A cage cart's mesh door turns on one of the cart's own upright posts, a steel tube 20 mm across, and two of these parts keep it at its height. The door has two sleeves round that post, each 26 mm outside, 20.6 mm inside and 28 mm long. They are welded to the door's own upright, a 20 mm tube that touches their outside and runs on past both parts, so these must not reach it. The lower sleeve's foot is 518.5 mm above the floor and must rest on one part; the other sits 3 mm over the upper sleeve, whose top is at 1,066.5 mm, so that the door can't be lifted off; the 3 mm take up the scatter of the welded frames. The door weighs about 4.5 kg and is swung by hand many times a day, indoors. Production needs 800 a year.

All that is asked is a firm ring on the post with a flat face for the sleeve. I turn it from S235 tube, which wastes little metal and lets the ring be welded to the steel post.

The bore is 20.4 mm, so it slides up the 20 mm post to its place before welding. Outside it is 25 mm, a little less than the sleeve, so it doesn't stand out beyond it and clears the door's upright by 0.5 mm when both are centred on the post. Inside the 0.5 mm chamfer that leaves a bearing face of about 120 mm². The door's 45 N press on it with 0.4 MPa, so it needs no washer or bush.

The play can use up that 0.5 mm: the sleeve shifts by 0.3 mm on the post, and the ring can be welded 0.2 mm off centre, so that the upright would just touch it. The ring must therefore be centred with strips of thin shim while it is tacked, which keeps about 0.2 mm free.

A height of 5 mm is ample for that load. Both ends are the same, so the ring can't be fitted the wrong way up, and one part serves below and above.

The model, in build123d:

```python
"""Collar. z = 0 lies at its mid-height, which is 516 above the floor for the lower one and 1,072 for the upper."""

from build123d import *

ADD = Mode.ADD
TUBE_D = 20
SLEEVE_D = 26
COLLAR_H = 5


def outline(points, plane=Plane.XY):
    """A polygon; a third number rounds that corner."""
    with BuildSketch(plane) as sketch:
        flat = [p[:2] for p in points]
        area = sum(a[0] * b[1] - a[1] * b[0] for a, b in zip(flat, flat[1:] + flat[:1]))
        Polygon(*(flat if area > 0 else flat[::-1]), align=None)
        for radius in sorted({p[2] for p in points if len(p) > 2}):
            spots = [Vector(p[:2]) for p in points if p[2:] == (radius,)]
            fillet([v for v in sketch.vertices() if any((Vector(v) - s).length < 1e-6 for s in spots)], radius)
    return sketch.sketch


def turned(profile, mode=ADD):
    """A body of revolution about z from (radius, z) points."""
    revolve(outline(profile, Plane.XZ), Axis.Z, mode=mode)


def tube(outer, inner, z0, z1, edge=0.5):
    """The profile of a ring or rod with chamfered outer edges."""
    r, bore = outer / 2, inner / 2
    return [(bore, z0), (r - edge, z0), (r, z0 + edge), (r, z1 - edge), (r - edge, z1), (bore, z1)]


diameter = SLEEVE_D - 1
height = COLLAR_H
play = 0.4

with BuildPart() as part:
    turned(tube(diameter, TUBE_D + play, -height / 2, height / 2))

result = part.part
```
